At the front of a flange-mounted motor, this shield joins the motor to a gear unit, carries the front rotor bearing and closes the gear unit's oil room; 2,500 are needed a year. From its flange face, an IEC B5 adapter in front takes a 130 x 3.5 mm spigot and four M10 studs on a 165 mm circle at 45 degrees, a 35 x 7 mm shaft seal lies at 0.5 to 7.5 mm, a 47 x 14 mm ball bearing at 10 to 24 mm, and the motor frame starts at 26 mm, with a 120 mm bore and four M5 screws on a 142 mm circle. A spring pushes the bearing forward with 150 N, the rotor's air gap is only 0.3 mm, the base lies 100 mm below the axis, and the outside is hosed down.

With 0.3 mm of air gap, the bearing must be true to the frame. Bearing seat, seal seat and both spigots are therefore turned on one part, die-cast in A380 to bring walls and bosses close to size.

A closed web, 4 mm thick, runs from the hub to the spigot and holds back the oil. The bearing rests on a shoulder in front, which takes the spring's 150 N. A circlip behind it holds the rotor against a pull the other way.

The flange is 198 mm in diameter and so clears the base by 1 mm. It is mostly 5 mm thick, stiffened by a rim 10 mm deep, with pads cast to 7.5 mm under the four nuts. This keeps the walls fairly even for casting. The rear spigot is 119.96 mm for the frame's 120 mm bore, and four bosses beside it are tapped M5, 10 mm deep.

CAD program (CadQuery, mm):

```python
"""Flange shield."""

import cadquery as cq
from math import cos, radians, sin, tan

DIE_STOCK, DIE_DRAFT = 0.6, 1.5
SLIP = 0.04
CIRCLIPS = {14: (13.4, 1, 2.1), 16: (15.2, 1, 2.2), 34: (32.3, 1.5, 3.8),  # DIN 471: groove, thickness, band
            47: (49.5, 1.75, -4.4), 72: (75, 2.5, -6.4)}  # DIN 472
CLIP_PLAY = 0.1
FLANGE_D = 198  # 200 at most; it clears the base
FLANGE_T, NUT_SEAT, SPIGOT_D, SPIGOT_H, STUD_CIRCLE, STUD_HOLE = 10, 7.5, 130, 3.5, 165, 12
JOINT_Z = 114
GASKET_GAP = 0.35
ADAPTER_L = 25.3
MOTOR_Z = JOINT_Z + (ADAPTER_L + 2 * GASKET_GAP)
FRAME_Z = 166
FRAME_D = 128
EAR_R = 71
MOTOR_SEAL = (20, 35, 7)
MOTOR_BEARING = (20, 47, 14)
MOTOR_BEARING_Z = (150, 306)
SHIELD_SPIGOT = 4
EAR_TAP = 10
SEAL_STOP_D = 31
STATOR_D = 120


def polar(radius, angle):
    return radius * cos(radians(angle)), radius * sin(radians(angle))


def around(radius, count, start=0):
    return [polar(radius, start + k * 360 / count) for k in range(count)]


STUDS = around(STUD_CIRCLE / 2, 4, 45)
EARS = around(EAR_R, 4)


def outline(points):
    """A sketch through points (u, v) or (u, v, corner radius)."""
    corners = [p[:2] for p in points]
    sketch = cq.Sketch().polygon([*corners, corners[0]])
    for u, v, radius in (p for p in points if len(p) == 3):
        sketch.reset().vertices(cq.selectors.NearestToPointSelector((u, v, 0))).fillet(radius)
    return sketch.reset()


def revolved(sketch):
    return cq.Workplane("XZ").placeSketch(sketch).revolve(360, (0, 0, 0), (0, 1, 0))


def turned(profile):
    """Revolves what lies between the axis and a profile of (r, z)."""
    return revolved(outline([(0, profile[0][1]), *profile, (0, profile[-1][1])]))


def drafted(sketch, x, z, length, angle):
    """Extrudes a sketch with its sides leaning in."""
    return cq.Workplane("XY", origin=(x, 0, z)).placeSketch(sketch).extrude(length, taper=angle)


def holes(places, diameter, depth, face):
    """Holes that go into a face."""
    return face.pushPoints(places).circle(diameter / 2).extrude(-depth)


def cored(places, diameter, depth, face):
    """Tapered holes that the die's pins leave."""
    pin = cq.Solid.makeCone(diameter / 2, diameter / 2 - depth * tan(radians(DIE_DRAFT)), depth,
                            cq.Vector(0, 0, 0), cq.Vector(0, 0, -1))
    return face.pushPoints(places).eachpoint(lambda place: pin.moved(place), True)


def facing_back(z):
    return cq.Workplane("XY", origin=(0, 0, z))


def facing_front(z):
    return cq.Workplane(cq.Plane((0, 0, z), (-1, 0, 0), (0, 0, -1)))


def circlip_groove(size, z):
    groove, thickness, band = CIRCLIPS[size]
    width = thickness + CLIP_PLAY
    return (cq.Workplane("XZ")
            .moveTo(groove / 2 + band / 2, z + width / 2)
            .rect(abs(band), width)
            .revolve(360, (0, 0, 0), (0, 1, 0)))


SHIELD_L, SHIELD_R = FRAME_Z - MOTOR_Z, (STATOR_D - SLIP) / 2
FRONT_STOP, FRONT_SEAT, FRONT_HUB = MOTOR_SEAL[2] + 0.5, MOTOR_BEARING_Z[0] - MOTOR_Z, SHIELD_L + 3
FRONT_CLIP = FRONT_SEAT + MOTOR_BEARING[2] + CLIP_PLAY
FLANGE_SHIELD_FRONT = [((SPIGOT_D - SLIP) / 2 - 0.5, -SPIGOT_H), ((SPIGOT_D - SLIP) / 2, 0.5 - SPIGOT_H), ((SPIGOT_D - SLIP) / 2, 0),
                       (FLANGE_D / 2 - 0.5, 0), (FLANGE_D / 2, 0.5), (FLANGE_D / 2, FLANGE_T + 1)]
FLANGE_SHIELD_REAR = [(EAR_R + 8, SHIELD_L), (SHIELD_R, SHIELD_L), (SHIELD_R, SHIELD_L + SHIELD_SPIGOT - 0.5), (SHIELD_R - 0.5, SHIELD_L + SHIELD_SPIGOT)]
FLANGE_SHIELD_BORE = [(MOTOR_BEARING[1] / 2, FRONT_SEAT), (MOTOR_BEARING[1] / 2, FRONT_HUB - 0.5), (MOTOR_BEARING[1] / 2 + 0.5, FRONT_HUB)]
FRONT_SEAL_SEAT = [(MOTOR_SEAL[1] / 2 + 0.4, -DIE_STOCK), (MOTOR_SEAL[1] / 2, 0.5), (MOTOR_SEAL[1] / 2, FRONT_STOP)]  # DIN 3760


def flange_shield_blank():
    s, seal, seat, rim, top = DIE_STOCK, MOTOR_SEAL[1] / 2, MOTOR_BEARING[1] / 2, FLANGE_D / 2, SHIELD_L + SHIELD_SPIGOT + DIE_STOCK
    blank = revolved(outline([
        (seal - 0.4, -s), (seal + 3.5, -s), (seal + 3.8, 6, 1.5), (SPIGOT_D / 2 - 4.5, 6, 2), (SPIGOT_D / 2 - 4, -SPIGOT_H - s),
        (SPIGOT_D / 2 + s, -SPIGOT_H - s), (SPIGOT_D / 2 + 0.8, -s, 0.8), (rim + 0.8, -s), (rim + 0.5, FLANGE_T), (rim - 3.5, FLANGE_T),
        (rim - 4, 5, 1.5), (FRAME_D / 2 + 0.5, 5, 2), (FRAME_D / 2 - 1.5, FLANGE_T + 2), (FRAME_D / 2 - 1.9, SHIELD_L + s),
        (SHIELD_R + 0.8, SHIELD_L + s, 0.8), (SHIELD_R + s, top), (SHIELD_R - 2.5, top), (SHIELD_R - 3, FLANGE_T, 2), (seat + 4.4, FLANGE_T, 2),
        (seat + 4, FRONT_HUB), (seat - 0.3, FRONT_HUB), (seat - 0.8, FRONT_SEAT + s, 0.8), (SEAL_STOP_D / 2 + 0.3, FRONT_SEAT + s),
        (SEAL_STOP_D / 2, FRONT_STOP - s), (seal - 0.8, FRONT_STOP - s)]))
    nut_seat = drafted(cq.Sketch().rect(27, 23).vertices().fillet(8).reset(), STUD_CIRCLE / 2 + 1.5, 4.5, NUT_SEAT - 4.5, 3)
    for angle in (45, 135, 225, 315):
        blank = blank.union(nut_seat.rotate((0, 0, 0), (0, 0, 1), angle))
    blank = blank.cut(cored(STUDS, STUD_HOLE - 1, NUT_SEAT + s, facing_back(NUT_SEAT)))
    web = drafted(cq.Sketch().rect(9, 4), EAR_R - 5.3, 4.5, SHIELD_L + s - 4.5, 1)
    for angle in (0, 90, 180, 270):
        blank = blank.union(web.rotate((0, 0, 0), (0, 0, 1), angle))
    ear = cq.Solid.makeCone(5.5, 5, SHIELD_L + s - 4.5)
    blank = blank.union(facing_back(4.5).pushPoints(EARS).eachpoint(lambda place: ear.moved(place), True))
    blank = blank.cut(cored(EARS, 3.8, 9, facing_back(SHIELD_L + s)))
    return blank.cut(cored(EARS, 5, 10, facing_front(-s)))


result = (
    flange_shield_blank()
    .intersect(turned([*FLANGE_SHIELD_FRONT, *FLANGE_SHIELD_REAR]))
    .cut(turned(FLANGE_SHIELD_BORE))
    .cut(turned(FRONT_SEAL_SEAT))
    .cut(circlip_groove(MOTOR_BEARING[1], FRONT_CLIP))
    .cut(holes(STUDS, STUD_HOLE, NUT_SEAT, facing_back(NUT_SEAT)))
    .cut(holes(EARS, 5, EAR_TAP, facing_back(SHIELD_L)))
)
```
